- What it does: joins a bought swivel castor to the tail of a swinging steel arm under a mobile robot.
- Castor: top plate 94 mm across the robot by 76 mm along it, with four 6.6 mm holes at 76 × 58 mm. It must come off from below, as castors wear out.
- Arm: an upright steel plate 8 mm thick, running along the robot. Its near face is 2 mm inside the castor's swivel axis and its far face 6 mm outside. Its lower edge offers 68 mm of length above the castor.
- Load: 0.7 kN upward from the wheels, at a point that swings 22 mm round the swivel axis.
- Wet floors, daily use.
- 400 a year, two to a robot.

An 8 mm edge cannot take four screws, so the arm needs a flat foot. I make it the same 94 × 76 mm as the castor's plate, with 9 mm corners, so nothing stands out to catch dirt and the castor is supported right to its screws.

The worst case is the castor turned inward, with its contact 20 mm from the arm's face. That gives 14 N m across a 68 mm weld line. At 6 mm thickness the stress is 14,000 / 408 = 34 MPa, so strength does not set the thickness. The thread does: 6 mm gives an M6 screw one full diameter of grip, with no nuts to reach above.

It is laser-cut from S355, tapped in a jig, welded under the arm and powder coated.

The part in FreeCAD (millimetres):

```python
"""Castor pad."""

import FreeCAD as App
import Part
from FreeCAD import Vector

PLATE = 6
CASTOR_PLATE, CASTOR_BOLTS = (94, 76, 5), (76, 58)


def four(x, y):
    return [(x, y), (-x, y), (-x, -y), (x, -y)]


def pitched(x, y):
    """Four holes x by y apart."""
    return four(x / 2, y / 2)


length, width = CASTOR_PLATE[:2]
pad = Part.makeBox(length, width, PLATE, Vector(-length / 2, -width / 2, 0))
corners = [e for e in pad.Edges if e.BoundBox.ZLength > PLATE / 2]
pad = pad.makeFillet(9, corners)

holes = [Part.makeCylinder(6 / 2, PLATE, Vector(x, y, 0)) for x, y in pitched(*CASTOR_BOLTS)]
pad = pad.cut(holes)

result = pad
Part.show(result)
```
